Four of these stand round a small silicone vessel and hold the ends of the elastic strap that presses it down. 80 are needed a year.

Requirements, heights from the plate's top:
- Below: a plate with an M4 screw from underneath, standing 5.2 mm out of the surface.
- Strap: silicone sheet 2 mm thick, 12 mm wide at most, with a 5.2 mm hole. Its underside is to lie at 15 mm. It pulls toward the vessel with about 2 N and must stay hooked before the top screw is in.
- Above: a slotted M4 x 8 pan head screw, head 8 mm across. However hard it is tightened, it may squeeze the strap by no more than about 0.5 mm.
- The heat-conducting paste round the vessel comes within 5.5 mm of the part's axis.
- Dry laboratory air, 15 to 50 °C.

The strap must hold on before its screw is there, and the screw must not crush it. One collar does both. It is 5.6 mm across, so the 5.2 mm hole grips it, and 1.6 mm high, so the screw head lands on metal with the 2 mm sheet squeezed by 0.4 mm.

Under the collar the body is 7.5 mm across, which gives the strap a shoulder at 15 mm and stays 1.7 mm clear of the paste. Two newtons at that height are a bending moment of about 30 N mm, nothing for this section.

I turn it from free-cutting brass bar and tap M4 right through, so one thread serves both screws. The upper screw ends at 8.6 mm and the lower at 5.2 mm, so they never meet. Small chamfers at the collar and the thread mouths help strap and screws to start.

The part in FreeCAD (millimetres):

```python
"""Post."""

import FreeCAD as App
import Part
from FreeCAD import Vector

M4 = 4
POST_D, POST_H, POST_EDGE = 7.5, 15, 0.3
POST_MOUTH = 0.2
COLLAR_D = 5.6  # the strap hooks over it, and the screw head seats on it
STRAP_T = 2
STRAP_PRESS = 0.4  # the screw head sinks this far into the strap
HEAD_Z = POST_H + STRAP_T - STRAP_PRESS

post = Part.makeCylinder(POST_D / 2, POST_H)
rims = [e for e in post.Edges if isinstance(e.Curve, Part.Circle)]
post = post.makeChamfer(POST_EDGE, rims)

collar = Part.makeCylinder(COLLAR_D / 2, HEAD_Z - POST_H, Vector(0, 0, POST_H))
top = [e for e in collar.Edges if abs(e.CenterOfMass.z - HEAD_Z) < 1e-4]
collar = collar.makeChamfer(POST_MOUTH, top)
post = post.fuse(collar).removeSplitter()

post = post.cut(Part.makeCylinder(M4 / 2, HEAD_Z))  # M4 right through
mouths = [
    e for e in post.Edges
    if isinstance(e.Curve, Part.Circle) and abs(e.Curve.Radius - M4 / 2) < 1e-4
]
post = post.makeChamfer(POST_MOUTH, mouths)

result = post
Part.show(result)
```
